When an automatic fork truck drives into a pallet, the pallet must come to rest at a set distance and not touch the sensors beside the forks. Take y forward from the front faces of the two fork carriage bars, and z from the top of the fork blades.

- Contact face for the pallet: y 90.
- The pallet's deck rests on the blades, 44 mm thick with its cross boards; cartons stand above it.
- Lower bar: z 36 to 146. Upper bar: z 333 to 443. Both are weldable steel.
- Sensor cables cross between the bars, within y 0 to 30.
- Push: up to 3.7 kN, possibly all on one stop.
- Keep the floor clear: the blades' tops come down to 50 mm.
- Indoors; 120 stops a year.

A stop that only touched the deck would let cartons lean back, and one only above it could miss an empty pallet. So I stand a plate on edge, with its front edge running from 20 mm below the blades' tops to 423 mm above them. With the forks down it still clears the floor by 30 mm.

The plate is 15 mm S355, laser-cut, and welded to both bars, 90 mm on each. A window 30 mm deep between the bars lets the cables pass behind.

In front of the window 60 mm of depth remain. With 3.7 kN in the middle of the 187 mm gap, the moment is 173 N m and the stress 19 MPa. A pallet's deck pushes lower, below the weld on the lower bar. At z 0 the lever to the middle of that weld is 101 mm and the moment 374 N m; even if the 60 mm section took all of it, the stress would be 42 MPa, far below the 355 MPa at which S355 yields. The lower front corners have a 10 mm radius and the upper one 40 mm, so they do not catch wrapping film.

The part in build123d (millimetres):

```python
"""Pallet stop."""

from functools import cache
from math import acos, sin, tan
from build123d import *

PLATE = 15
FORK_LOW = 50
ROLLER_TRACK = 79
CHANNEL_WALL = 16
CHANNEL_W = ROLLER_TRACK + 2 * CHANNEL_WALL
MAST_Y = 1450
MAST_FACE = MAST_Y + CHANNEL_W / 2
FORK_T = 40
FORK_BAR_T = 40
FORK_BAR_H = 110
BAR_SPAN = 407
BAR_FACE, BAR_LOW = MAST_FACE + 5 + FORK_BAR_T, FORK_LOW - FORK_T + 76
STAND_OFF = 50
CUT = Mode.SUBTRACT


def outline(*corners):
    """A flat face through the corners; a third number is the radius of that corner."""
    spots, runs = [Vector(c[0], c[1]) for c in corners], []
    for k, (corner, p) in enumerate(zip(corners, spots)):
        if len(corner) == 2:
            runs.append([p])
            continue
        a, b = (spots[k - 1] - p).normalized(), (spots[(k + 1) % len(spots)] - p).normalized()
        r, half = corner[2], acos(a.dot(b)) / 2
        runs.append([p + a * (r / tan(half)), p + (a + b).normalized() * (r / sin(half) - r), p + b * (r / tan(half))])
    edges = []
    for run, following in zip(runs, runs[1:] + runs[:1]):
        if len(run) == 3:
            edges.append(Edge.make_three_point_arc(*run))
        edges.append(Edge.make_line(run[-1], following[0]))
    face = Face(Wire(edges))
    return face if face.normal_at().Z > 0 else -face


def oblong(us, vs, r=0):
    """A rectangle between two pairs of coordinates."""
    return outline(*[(us[i], vs[j], r)[: 3 if r else 2] for i, j in ((0, 0), (1, 0), (1, 1), (0, 1))])


@cache
def make_pallet_stop():
    """Stands on edge before both fork bars, and reaches below the blades' tops; the fork cables pass behind it.

    Here the bars' front faces lie on y = 1550.5 and the blades' tops on z = 50, with the floor at z = 0."""
    face, low, high = BAR_FACE + FORK_T + STAND_OFF, FORK_LOW - FORK_T / 2, BAR_LOW + BAR_SPAN - 20
    with BuildPart() as p:
        with BuildSketch(Plane.YZ):
            add(outline((BAR_FACE, BAR_LOW + 20), (face - 30, low, 10), (face, low, 10), (face, high, 40), (BAR_FACE, high)))
            add(oblong((BAR_FACE - 30, BAR_FACE + 30), (BAR_LOW + FORK_BAR_H, BAR_LOW + BAR_SPAN - FORK_BAR_H), 15), mode=CUT)
        extrude(amount=PLATE / 2, both=True)
    return p.part


result = make_pallet_stop()
```
